At the centre of a hand spinner's planetary train, this gear stands still while two planets roll round it. The planets have 12 teeth, module 1.75, 25 degree pressure angle, 23.8 mm tips and 16.6 mm roots, on centres 21 mm away; their 2.5 mm wide teeth start level with the face of a collar on the axle. The gear is pushed against that 8.2 mm collar over a straight knurl, 7.02 mm in diameter before knurling and 2.2 mm long, whose crests rise 0.1 mm. A shim of 8.2 mm diameter presses on its other face with the user's 30 N pinch. The train must turn the planets once on their posts for each lap. The same gear cutter must serve planets and sun; 2,000 a year.

One planet turn per lap means equal tooth counts, so the sun has 12 teeth. It is turned from brass C360, soft enough for the axle's knurl to bite, and hobbed with the planets' cutter.

Its teeth keep their full depth, 24.5 mm over the tips. With the planets' 23.8 mm tips, this gives a contact ratio of 1.20; tips of 23.8 mm here too would give only 1.09. The planets' roots still clear by 0.4 mm.

The gear is a flat disc 2.5 mm thick, matching the planet teeth. A plain 7 mm bore leaves 4.8 mm of brass below the roots to take the press fit. Bore chamfers of 0.2 mm lead it onto the knurl. The pinch bears on the ring between 7.4 and 8.2 mm, about 10 mm², so the stress is only 3 MPa.

The part in FreeCAD (millimetres):

```python
"""Sun gear."""

from math import acos, cos, degrees, hypot, pi, radians, sin, tan

import FreeCAD as App
import Part
from FreeCAD import Vector

module = 1.75
pressure_angle = 25
teeth = 12
backlash = 0.08
gear_w = 2.5
root_fillet = 0.8  # left by the hob
sun_d, sun_bore = module * (teeth + 2), 7  # full-depth teeth, for a contact ratio of 1.2 with the planets
lead_in = 0.2


def polar(r, angle):
    return Vector(r * cos(radians(angle)), r * sin(radians(angle)), 0)


def flank(count, thickness, r):
    """The point at radius r on the flank of a tooth along +X: involute, and radial below the base circle."""
    pitch_r, alpha = module * count / 2, radians(pressure_angle)
    roll = acos(min(pitch_r * cos(alpha) / r, 1))
    return polar(r, degrees(thickness / 2 / pitch_r + tan(alpha) - alpha - tan(roll) + roll))


def gear_blank(tip_d):
    pitch_r = module * teeth / 2
    base_r, root_r = pitch_r * cos(radians(pressure_angle)), pitch_r - 1.25 * module
    base, pitch, tip = (flank(teeth, pi * module / 2 - backlash, r) for r in (base_r, pitch_r, tip_d / 2))
    base2, pitch2, tip2 = (Vector(p.x, -p.y, 0) for p in (base, pitch, tip))
    center = Vector(0, 0, 0)
    profile = Part.Wire([
        Part.LineSegment(center, base).toShape(),
        Part.Arc(base, pitch, tip).toShape(),
        Part.Arc(tip, Vector(tip_d / 2, 0, 0), tip2).toShape(),
        Part.Arc(tip2, pitch2, base2).toShape(),
        Part.LineSegment(base2, center).toShape(),
    ])
    tooth = Part.Face(profile).extrude(Vector(0, 0, gear_w))
    tooth.translate(Vector(0, 0, -gear_w / 2))
    blank = Part.makeCylinder(root_r, gear_w, Vector(0, 0, -gear_w / 2))
    for i in range(teeth):
        blank = blank.fuse(tooth.rotated(center, Vector(0, 0, 1), i * 360 / teeth))
    blank = blank.removeSplitter()
    roots = [
        e
        for e in blank.Edges
        if abs(e.CenterOfMass.z) < 0.01 and abs(hypot(e.CenterOfMass.x, e.CenterOfMass.y) - root_r) < 0.01
    ]
    return blank.makeFillet(root_fillet, roots)


gear = gear_blank(sun_d).cut(Part.makeCylinder(sun_bore / 2, 2 * gear_w, Vector(0, 0, -gear_w)))
rims = [e for e in gear.Edges if e.isClosed()]  # the rims of the bore
result = gear.makeChamfer(lead_in, rims)
Part.show(result)
```
